- Pivot for one swinging blade under a mower's cutting disc. The blade must turn freely on it and fold back when it hits a stone.
- Datum: the disc's flat underside, with a threaded M4 insert 6 mm deep.
- The blade is 0.6 mm thick with a 6.3 mm eye.
- At 3500 rpm the blade pulls sideways with 24 N.
- A guard's edge lies 5.2 mm below the datum; nothing may stand lower.
- The owner changes blades several times a season with a common screwdriver, in dirt and wet grass.
- 60,000 a year.

A screw that clamps the blade would stop it swinging, so this one has a shoulder. It is 6 mm across and 1.2 mm long, and bottoms on the disc. That leaves the 0.6 mm blade as much again in free height, and 0.3 mm of play in its eye.

The head is 9.4 mm across, so it overlaps the eye by about 1.5 mm all round. It is 2.4 mm high and ends 3.6 mm below the disc, inside the guard. A slot 1.2 mm wide and deep takes a common screwdriver and is easy to scrape clean.

The weakest section is the 3.1 mm relief under the shoulder: 24 N over 7.5 mm² is 3 MPa in shear. The blade pulls up to 0.9 mm below the disc and the relief is 1 mm long, so bending at its upper end counts for more: with no help from the shoulder, 24 N at 1.9 mm is 46 N mm, which over 2.9 mm³ is 16 MPa, still very little for a class 8.8 screw. The M4 thread ends 6 mm above the shoulder, as deep as the insert.

At 60,000 a year, heading from boron steel wire wastes far less metal than turning. The thread is rolled, then the screw is hardened to class 8.8 and zinc-plated. Last, the thread gets a locking patch (DIN 267-28), as a screw that shakes loose would throw its blade. The patch wears with each change of blades: a screw that fingers can turn all the way in must be replaced.

The part in FreeCAD (millimetres):

```python
"""Blade screw. M4 shoulder screw; z = 0 is the face on which the blade lies."""

import FreeCAD as App
import Part
from FreeCAD import Vector

DISC_Z = 1.2

SHOULDER_D = 6
BLADE_SCREW_HEAD = (9.4, 2.4)
BLADE_SCREW_L = 6
THREAD_RELIEF = (3.1, 1)

(head_d, head_t), top, (relief_d, relief_l) = BLADE_SCREW_HEAD, DISC_Z + BLADE_SCREW_L, THREAD_RELIEF

head_chamfer = Part.makeCone(head_d / 2 - 0.6, head_d / 2, 0.6, Vector(0, 0, -head_t))
head = Part.makeCylinder(head_d / 2, head_t - 0.6, Vector(0, 0, 0.6 - head_t))
shoulder = Part.makeCylinder(SHOULDER_D / 2, DISC_Z)
relief = Part.makeCylinder(relief_d / 2, relief_l, Vector(0, 0, DISC_Z))
thread = Part.makeCylinder(2, top - DISC_Z - relief_l, Vector(0, 0, DISC_Z + relief_l))
screw = head_chamfer.multiFuse([head, shoulder, relief, thread]).removeSplitter()

slot = Part.makeBox(2 * head_d, 1.2, 1.2, Vector(-head_d, -0.6, -head_t))
screw = screw.cut(slot)

result = screw
Part.show(result)
```
